The dolly's motors and electronics lie in a bay that is open underneath. Close it, so that rollers on wet floors don't throw grit and water in, and so that a fitter can open it again quickly.

Datum: the floor below the dolly's centre, x in the direction of travel, y along the axles. The frame's underside is at z 15 out to x ±95, then rises on arcs of R150 toward side walls at x ±178, where the edge is rounded by 4. The bay opens over x ±158 and y ±232. Bars of the same profile close the wall from there to y ±252, where the roller wells begin; stay out of those. M5 threads, 12 deep, stand square to the arcs: at y 0, 27 degrees up the arc, and at y ±201.5, 23 degrees up. Keep at least 10 mm of clearance above the floor everywhere. The part carries only its own weight and the odd scrape. 150 a year.

With 15 mm under the frame and 10 to keep, only a thin sheet fits. I take 1.9 mm 5052-H32, laser-cut and anodised, which leaves 13.1 above the floor and doesn't rust when scraped.

The middle stays flat, and both long edges are rolled to the frame's R150 over 30 degrees. The rim then reaches x 170, a 12 mm lap beyond the bay and short of the frame's rounded edge. The length is 498, so each end laps 17 past the bay and stops 3 short of the roller well.

All six screws sit on the arcs, where their heads stay above z 20 and never touch the floor first. Their holes are 6.6 for M5, which takes up the error of a rolled edge. There is no gasket: the cover sheds splash but isn't watertight.

CAD program (FreeCAD, mm):

```python
"""Bottom cover."""

import math
import FreeCAD as App
import Part
from FreeCAD import Vector

SIDES = (-1, 1)
BELLY_Z = 15
BELLY_FLAT_X, BELLY_R = 95, 150
COVER_L, COVER_T, COVER_ANGLE = 498, 1.9, 30
COVER_SCREWS = ((-201.5, 23), (0, 27), (201.5, 23))
CLEARANCE = {3: 3.4, 4: 4.5, 5: 5.5, 6: 6.6, 8: 9}


def polar(r, degrees):
    return r * math.cos(math.radians(degrees)), r * math.sin(math.radians(degrees))


def on_belly(side, y, angle, out=0):
    """A point on the underside's arc, or so far outside it, and the direction outward."""
    across, down = polar(1, 90 - angle)
    outward = Vector(side * across, 0, -down)
    return Vector(side * BELLY_FLAT_X, y, BELLY_Z + BELLY_R) + outward * (BELLY_R + out), outward


def arc_points(side, out):
    """The start, middle and rim of one side's arc, at the cover's end."""
    return [on_belly(side, -COVER_L / 2, angle, out)[0] for angle in (0, COVER_ANGLE / 2, COVER_ANGLE)]


inner_left, inner_right = [arc_points(s, 0) for s in SIDES]
outer_left, outer_right = [arc_points(s, COVER_T) for s in SIDES]
outline = [
    Part.LineSegment(inner_left[0], inner_right[0]),
    Part.Arc(inner_right[0], inner_right[1], inner_right[2]),
    Part.LineSegment(inner_right[2], outer_right[2]),
    Part.Arc(outer_right[2], outer_right[1], outer_right[0]),
    Part.LineSegment(outer_right[0], outer_left[0]),
    Part.Arc(outer_left[0], outer_left[1], outer_left[2]),
    Part.LineSegment(outer_left[2], inner_left[2]),
    Part.Arc(inner_left[2], inner_left[1], inner_left[0]),
]
profile = Part.Face(Part.Wire([curve.toShape() for curve in outline]))
cover = profile.extrude(Vector(0, COVER_L, 0))

holes = []
for s in SIDES:
    for y, angle in COVER_SCREWS:
        point, outward = on_belly(s, y, angle)
        holes.append(Part.makeCylinder(CLEARANCE[6] / 2, 4 * COVER_T, point - outward * (2 * COVER_T), outward))
cover = cover.cut(holes)

result = cover
Part.show(result)
```
